Under the camera of a flying carrier lies a plate that is held only at its rear end. Please design it; ten a year, light, for outdoor use.

Datum: the plate's top face, with x forward from the tilt axis. At x = -113 an upright plate, 64 mm wide and 10 mm thick, stands on it, with three M5 screws 22 mm apart. Its foot reaches 1.5 mm below the datum, to be located there. A quick-release clamp, 60 x 56 mm, is centred at x = -42, with M4 screws at ±20 along and ±16 across. A lens support, 44 mm wide, stands at x = 84 on two M4 screws 28 mm apart. A sensor takes M3 screws at x = 23 and 57 on the centre line. A safety wire's eye is screwed underneath with an M6 at x = -98.

The 6.5 kg camera balances at x = 45 and weighs 128 N in a jolt.

The plate is a cantilever, so the bending at its rear sets the thickness. I mill it from 8 mm 6061.

A 1.5 mm rebate locates the upright's foot and leaves 6.5 mm there. At the line of screws the load's lever is 158 mm: 128 x 158 = 20.2 N m on the 53.5 mm left beside the holes, or 54 MPa at most. That is far below the alloy's yield, and the spare thickness keeps the picture steady.

Ahead of the tilt axis the bending falls away, so the plate narrows from 70 to 48 mm, just wider than the lens support. A 76 x 22 mm window under the clamp saves weight; beside it the stress is 33 MPa at most. The window ends 15 mm short of the safety wire's M6 thread, which needs solid metal round it. All the other screws but the sensor's pass through plain holes from below.

The part in build123d (millimetres):

```python
"""Camera plate. Top at z = 0."""

from build123d import *

CLEAR = {2: 2.4, 3: 3.4, 4: 4.5, 5: 5.5, 6: 6.6}
corner_r = 4.5  # inside corners are round
imu_screws = [(17, 0), (-17, 0)]
rebate = 1.5
back_x = -120
roll_plate_x = back_x + 2
roll_plate_t = 10
deck_screws = (-22, 0, 22)
shoe_x = -42
release_screws = [(x * 20, y * 16) for x in (1, -1) for y in (1, -1)]
plate_t, plate_w, plate_front = 8, 70, 95
rest_x = 84
rest_w = 44
head_imu_x = 40
tether_screw = 6
tether_plate_x = -98
DOWN = (Align.CENTER, Align.CENTER, Align.MAX)


def top(z):
    """A face that looks up, at height z."""
    return Plane.XY.offset(z)


def outline(points, plane=Plane.XY):
    """A polygon; a third number rounds that corner."""
    with BuildSketch() as sketch:
        Polygon(*[p[:2] for p in points], align=None)
        for x, y, r in [p for p in points if len(p) == 3]:
            fillet(sketch.vertices().sort_by_distance((x, y, 0))[0], r)
    return plane * sketch.sketch


def prism(points, z0, z1, mode=Mode.ADD):
    extrude(outline(points, top(z0)), z1 - z0, dir=(0, 0, 1), mode=mode)


def pocket(face, centre, length, width, depth, r=corner_r):
    with BuildSketch() as sketch, Locations(centre):
        RectangleRounded(length, width, r) if r else Rectangle(length, width)
    extrude(face * sketch.sketch, depth, dir=-face.z_dir, mode=Mode.SUBTRACT)


def bore(face, spots, d, depth, mouth=0):
    """Round holes; mouth chamfers them."""
    with Locations(face), Locations(*spots):
        Cylinder(d / 2, depth, align=DOWN, mode=Mode.SUBTRACT)
        if mouth:
            Cone(d / 2, d / 2 + mouth, mouth, align=DOWN, mode=Mode.SUBTRACT)


with BuildPart() as part:
    prism([(roll_plate_x, -plate_w / 2), (0, -plate_w / 2, 100), (plate_front, -rest_w / 2 - 2, 4), (plate_front, rest_w / 2 + 2, 4), (0, plate_w / 2, 100),
           (roll_plate_x, plate_w / 2)], -plate_t, 0)
    pocket(top(0), (roll_plate_x + roll_plate_t / 2, 0), roll_plate_t, plate_w, rebate, 0)
    pocket(top(0), (shoe_x, 0), 76, 22, plate_t, 6.5)
    bore(top(0), [(shoe_x + x, y) for x, y in release_screws], CLEAR[4], plate_t)
    bore(top(0), [(roll_plate_x + roll_plate_t / 2, y) for y in deck_screws], CLEAR[5], plate_t)
    bore(top(0), [(rest_x, y) for y in (14, -14)], CLEAR[4], plate_t)
    bore(top(0), [(head_imu_x + x, y) for x, y in imu_screws], 3, plate_t)
    bore(top(0), [(tether_plate_x, 0)], tether_screw, plate_t)

result = part.part
```
